- The job: hold a 45 g laser range sensor at the rear edge of a drone's top plate, looking down past that edge.
- Datum: the sensor's axis, y rearward, z = 0 on the plate's top face.
- The plate is 1.2 mm thick and ends at y = -16. It has 3.4 mm holes at (±16, -24).
- Sensor base: 48 mm across, with M3 threads 5 mm deep from below at (±12, 16).
- Two 20 mm lenses in the base at x = ±12, y = 0, need a free view downwards through this part.
- The drone's deck lies 63 mm below z = 0 and reaches back to y = 106. It is closed under the lenses, and an 8 mm gas hose runs rearward beneath it at x = -7.
- Sun, splashes, rotor vibration.
- Quantity: 2 a year.

Most of the sensor hangs behind the plate, so the part is a shallow cup with two ears reaching forward. The load is only 0.44 N at 24 mm from the ear screws, which suits a filament print in ASA, made standing on its floor.

The cup is 49 mm inside, giving the base 0.5 mm all round, with a 4 mm wall and 8 mm height. Its floor is 2 mm thick. Short M3 screws pass it from below, behind the plate's edge where a driver can reach.

A slot 20 mm wide and 44 mm long exactly frames both lenses and leaves 4.3 mm of floor to the sensor's screw holes.

Below the ring the closed deck blocks the view: through it the sensor would measure the distance to the deck and never to the ground. So the deck's designer is asked for a window on the sensor's axis, 24 mm from front to rear and 48 mm across, which clears the lenses by 2 mm all round.

The gas hose would still cross that window. It leaves its quick-exhaust valve only 3 mm ahead of the window, pointing under it, and needs a 27 mm bend. So the gas supply's designer is asked to move the solenoid valve, with the quick-exhaust valve and the gas chamber that hang from it, 40 mm towards +x, and the deck's designer to move their four holes and the screws' pads along. The 8 mm hose then runs rearward at x = 33, 5 mm clear of the window, and crosses back behind it. The chamber's swivelling inlet elbow turns to face -x, which keeps its tube ahead of the window. The ring keeps its shape, but the sensor is blind to the ground until both changes are made.

The ears are 10 mm across and blend into the ring with 5 mm fillets. Their screw heads sink 3 mm, leaving 5 mm of plastic under them.

The part in OpenSCAD (millimetres):

```openscad
// Sensor ring.

$fn = 96;

M3_CLEAR = 3.4;
M3_HEAD_ROOM = 6.2;
RING_D = 57;
RING_BORE = 49;
RING_H = 8;
RING_FLOOR = 2;
RING_EAR_D = 10;
RING_SINK = 3;
RING_EARS = [[16, -24], [-16, -24]];
SENSOR_HOLES = [[12, 16], [-12, 16]];
LENS_D = 20;
HORN_X = 12;

eps = 0.01;

module outline() {
    difference() {
        // Ears blend into the ring with fillets of their own radius
        offset(r = -RING_EAR_D / 2) offset(delta = RING_EAR_D / 2) {
            circle(d = RING_D, $fn = 192);
            for (p = RING_EARS)
                translate(p) circle(d = RING_EAR_D);
        }
        hull()
            for (x = [-HORN_X, HORN_X])
                translate([x, 0]) circle(d = LENS_D);
    }
}

module ring() {
    difference() {
        linear_extrude(RING_H) outline();

        translate([0, 0, RING_FLOOR])
            cylinder(d = RING_BORE, h = RING_H - RING_FLOOR + eps, $fn = 192);

        for (p = RING_EARS)
            translate(p) {
                translate([0, 0, -eps])
                    cylinder(d = M3_CLEAR, h = RING_H + 2 * eps);
                translate([0, 0, RING_H - RING_SINK])
                    cylinder(d = M3_HEAD_ROOM, h = RING_SINK + eps);
            }

        for (p = SENSOR_HOLES)
            translate([p[0], p[1], -eps])
                cylinder(d = M3_CLEAR, h = RING_H + 2 * eps);
    }
}

ring();
```
